Where a prosthetic thumb leaves the palm, its two joints and its wires need a cover that keeps dust out and moves with it.

- Datum: the thumb's swing axis, seen along it.
- Palm end: an oval hole, 29.2 × 37.8 mm, in a rim 1.5 mm thick. Its centre lies within 2 mm of the axis, and its face is tilted 20° to meet the middle of the swing.
- The thumb bends on a second axis, 16 mm from the first and square to it.
- Thumb end: from 42 mm beyond the bending axis the thumb is an oval, 18.4 × 21.6 mm, with a soft skin to seal on. The skin is stretched over the thumb's core and can be drawn off. Unbent, the thumb has its middle 5.6 mm nearer the wrist than the hole's, along the swing axis.
- Motion: 65° of swing, from 30° on one side of square to the hole's face to 35° on the other, and 80° of bending, in any combination, many times a day. The motors have little torque to spare for stretching it.
- It touches skin, food and sweat, and must come off for service.
- 150 a year.

Stretching a plain sleeve would load the motors, so the length for the motion is stored in folds: three large ones near the palm and small ripples toward the thumb. They should keep the stretch under about 10%, which a motion test must confirm. At the end of the swing the thumb's metal bracket brushes the folds, so the test must also look for wear.

Silicone stays soft, washes clean and suits skin contact. The wall is 1.1 mm, and 0.9 mm in the cuff. It is pressed between two mould halves over a mandrel, with tools simple enough for 150 a year. The mandrel comes out through the palm end, which has to stretch by about 30% over the widest fold.

At the palm a neck fits the oval hole. A bead 1.3 mm wide behind the rim and a shoulder in front of it hold the gaiter, which can still be pulled out for service. The neck is 0.1 mm a side smaller than the hole and nothing squeezes the rim, so the bead is also bedded in silicone sealant, which keeps the dust out and peels off the palm's nylon. At the other end a cuff laps the thumb by 5 mm. It is made 0.1 mm a side too small, to lie close while sealant bonds it to the skin. That bond stays: for service the skin is drawn off the thumb together with the gaiter.

CAD program (CadQuery, mm):

```python
"""Gaiter. The thumb's swing axis runs along y through SWING_AT, not through the origin; z points out of the palm.

The thumb is drawn unbent, at the end of its swing where it leans 10 degrees toward +x; the palm's hole faces 20 degrees toward -x.
"""

import math
import cadquery as cq


def polar(radius, angle):
    return radius * math.cos(math.radians(angle)), radius * math.sin(math.radians(angle))


def tilted(x, y, z, tilt):
    """A plane that faces up, then leans toward +x."""
    c, s = polar(1, tilt)
    return cq.Plane((x, y, z), (c, 0, -s), (s, 0, c))


SWING_AT = (-13.5, -23, 44)
THUMB_LEAN = 10
BRACKET_L = 16
CUFF_AT = 47
CUFF_L = 5
THUMB_ROWS = [(CUFF_AT - CUFF_L, 9.2, -11.4, 10.2), (52, 9.2, -11.2, 10.2), (63, 9.3, -11, 10.3), (73, 9.8, -10.8, 12.8), (79, 10, -9.6, 15.2),
              (85, 8.8, -3.6, 16.2), (89, 6, 2.2, 14.8), (91, 2, 7.4, 11.4)]  # from the flexion axis: half width, back, pad side
SEAT_AT, SEAT_TILT = (-13, -28, 42.8), -20  # the gaiter's seat faces the middle of the swing
SEAT_HALF, SEAT_T, BEAD_W, BEAD_T, GAITER_WALL, CUFF_T, OVAL = (14.5, 18.8), 1.5, 1.3, 1.3, 1.1, 0.8, 2.6
GAITER_ROWS = [(-13.2, 47.3, -16, 21, -49.4, -7.2), (-13.9, 51.5, -13, 17.6, -46.5, -6), (-13.7, 56, -11, 14.6, -42, -7.8),
               (-13.1, 60.5, -8, 17.5, -44.6, -3), (-12.9, 64.5, -5, 16.3, -42, -2.4), (-12.3, 69, -2, 14.7, -38.4, -6),
               (-11.9, 74, 0, 16.2, -40, -2.4), (-10.3, 79.5, 3, 12.8, -36, -6.6), (-8.1, 84, 6, 12.5, -37, -5.2),
               (-6.2, 88.5, 9, 10.3, -34.4, -9.2), (-5.4, 91.5, 10, 10.7, -35.1, -9), (-4.8, 94.3, 10, 9.7, -33.7, -10.6),
               (-4.2, 97, 10, 10.3, -34.4, -10.3), (-3.7, 99.4, 10, 9.6, -33.6, -11.2)]  # middle x, z, tilt, half width, front, rear


def oval(plane, u0, u1, v0, v1, fullness=OVAL, count=20, seam=235):
    """A full oval on a plane. Fullness 2 is an ellipse, 6 nearly square."""
    fine = []
    for k in range(1441):
        c, s = polar(1, seam + k / 4)
        fine.append(((u0 + u1) / 2 + (u1 - u0) / 2 * math.copysign(abs(c) ** (2 / fullness), c),
                     (v0 + v1) / 2 + (v1 - v0) / 2 * math.copysign(abs(s) ** (2 / fullness), s)))
    run = [0]
    for a, b in zip(fine, fine[1:]):
        run.append(run[-1] + math.dist(a, b))
    points, i = [], 0
    for k in range(count):
        while run[i + 1] < run[-1] * k / count:
            i += 1
        share = (run[-1] * k / count - run[i]) / (run[i + 1] - run[i])
        points.append(plane.toWorldCoords(tuple(a + (b - a) * share for a, b in zip(fine[i], fine[i + 1]))))
    return cq.Wire.assembleEdges([cq.Edge.makeSpline(points, periodic=True, parameters=list(range(count + 1)))])


def even(rows, count, steps):
    """Rows at even steps, on curves that pass through the given ones without overshooting them."""
    rates = [[(v - u) / h for u, v in zip(a, b)] for a, b, h in zip(rows, rows[1:], steps)]
    slopes = [rates[0], *([2 * p * q / (p + q) if p * q > 0 else 0 for p, q in zip(a, b)] for a, b in zip(rates, rates[1:])), rates[-1]]
    out = []
    for i in range(count):
        s, k = i * sum(steps) / (count - 1), 0
        while k < len(steps) - 1 and s > steps[k]:
            s, k = s - steps[k], k + 1
        t, h = s / steps[k], steps[k]
        out.append([(1 + 2 * t) * (1 - t) ** 2 * a + t * (1 - t) ** 2 * h * p + t * t * (3 - 2 * t) * b + t * t * (t - 1) * h * q
                    for a, b, p, q in zip(rows[k], rows[k + 1], slopes[k], slopes[k + 1])])
    return out


THUMB = tilted(*SWING_AT, THUMB_LEAN)
SEAT = tilted(*SEAT_AT, SEAT_TILT)


def seat_plug(low, high, more):
    wide, long = SEAT_HALF[0] + more, SEAT_HALF[1] + more
    plane = tilted(*SEAT.toWorldCoords((0, 0, low)).toTuple(), SEAT_TILT)
    return cq.Solid.extrudeLinear(oval(plane, -wide, wide, -long, long), [], SEAT.zDir * (high - low))


def gaiter_loft(rows, wall=0):
    """A loft through rows, or one that lies so far inside it, measured square to the folds."""
    rows, sections = even(rows, 64, [math.dist(a[:2], b[:2]) for a, b in zip(rows, rows[1:])]), []
    planes = [tilted(x, 0, z, tilt) for x, z, tilt, *_ in rows]
    rims = [[plane.toWorldCoords(spot) for spot in ((-half, 0), (half, 0), (0, y0), (0, y1))] for plane, (*_, half, y0, y1) in zip(planes, rows)]
    for k, (plane, (*_, half, y0, y1)) in enumerate(zip(planes, rows)):
        steps = [b - a for a, b in zip(rims[max(k - 1, 0)], rims[min(k + 1, len(rows) - 1)])]
        sides = [side + (-1) ** i * wall * min(step.Length / step.dot(plane.zDir), 1.6) for i, (side, step) in enumerate(zip((-half, half, y0, y1), steps))]
        sections.append(oval(plane, *sides))
    return cq.Solid.makeLoft(sections)


def seat_row(height, more):
    middle = SEAT.toWorldCoords((0, 0, height))
    return middle.x, middle.z, SEAT_TILT, SEAT_HALF[0] + more, middle.y - SEAT_HALF[1] - more, middle.y + SEAT_HALF[1] + more


def cuff_row(t, inset):
    middle, (_, half, back, pad) = THUMB.toWorldCoords((0, 0, BRACKET_L + t)), THUMB_ROWS[0]
    return middle.x, middle.z, THUMB_LEAN, half - inset, SWING_AT[1] - pad + inset, SWING_AT[1] - back - inset


def gaiter_skin():
    """Cuff, folds, neck and bead, as one solid. The cuff laps the thumb's skin, and the folds store length for the thumb's travel."""
    return (
        cq.Workplane(obj=gaiter_loft([seat_row(0, 1.6), *GAITER_ROWS, cuff_row(CUFF_AT - CUFF_L, -CUFF_T), cuff_row(CUFF_AT, -CUFF_T)]))
        .union(cq.Workplane(obj=seat_plug(-SEAT_T, 0, 0)))
        .union(cq.Workplane(obj=seat_plug(-SEAT_T - BEAD_T, -SEAT_T, BEAD_W)))
    )


def gaiter_room():
    return cq.Workplane(obj=gaiter_loft([seat_row(-5, 0), seat_row(1, 0), *GAITER_ROWS, cuff_row(CUFF_AT - CUFF_L, 0.1 - GAITER_WALL),
                                         cuff_row(CUFF_AT + 4, 0.1 - GAITER_WALL)], GAITER_WALL))


result = gaiter_skin().cut(gaiter_room())
```
